A soft finger senses its own bending by the light that a clear, stretchable strand lets through. This part is that strand. It lies in opaque rubber 3 mm square, which leaves the strand's own section open.

Datum: centre of the finger's root; x to the tip, z to the back.
- LED and photodiode, 3 mm across, face the tip at x = -1, y = ±4.85, z = -0.7.
- An air chamber between them, 5.6 mm wide, ends at x = 64.
- A fabric sleeve of 7.4 mm inner radius, centred on z = 0.5, encloses it all and ends at x = 69.
- The finger curls by up to 180° over 50 mm of its length, about a line 4.9 mm below the strand.
- No wires may run along the finger.

Four are needed a year.

Both optics sit at the root, so the light must go out and come back: the strand is a U. Its legs run straight to x = 62, and a half turn of 4.85 mm radius takes it round the chamber's end.

A half turn of the finger stretches it by 4.9 x π / 50 = 31 %. Glass or acrylic fibre would break, so I use clear polyurethane rubber, Shore 20 A. It is poured into an open channel of the opaque rubber, which serves as its mould; four a year need no other tool.

The section is 1 mm square. That leaves 1 mm of opaque rubber on every side, which keeps stray light out, and 0.55 mm of finger rubber between that cladding and the air chamber. The ends are square and stop at x = -1, right against the optics.

The light travels 2 x 63 + π x 4.85 = 141 mm. At about 2 dB/cm it loses 28 dB, which the amplifier has to make up.

The model, in FreeCAD:

```python
"""Medium middle guide core. Clear polyurethane rubber, Shore 20 A, poured into the cladding's channel."""

import FreeCAD as App
import Part
from FreeCAD import Vector

SOCKET_L = 12
FREE = {"Long": 83, "Medium": 73, "Short": 62}  # what stands out of the palm
CORE_W = 1
FLARE_L = 5
POCKET_L = 4
GUIDES = {"middle": (4.85, -0.7, 23)}


def digit_length(size):
    return FREE[size] + SOCKET_L


def square(width):
    h = width / 2
    corners = [Vector(0, -h, -h), Vector(0, h, -h), Vector(0, h, h), Vector(0, -h, h)]
    return Part.Face(Part.makePolygon(corners + corners[:1]))


def guide_rod(size, guide, section, start):
    """A rod of this section, laid in a U."""
    y, z, short = GUIDES[guide]
    end = digit_length(size) - short
    legs = [
        section.translated(Vector(start, side, z)).extrude(Vector(end - start, 0, 0))
        for side in (y, -y)
    ]
    turn = section.translated(Vector(end, -y, z)).revolve(Vector(end, 0, z), Vector(0, 0, 1), 180)
    return turn.multiFuse(legs).removeSplitter()


size = "Medium"
guide = "middle"

result = guide_rod(size, guide, square(CORE_W), POCKET_L - FLARE_L)
Part.show(result)
```
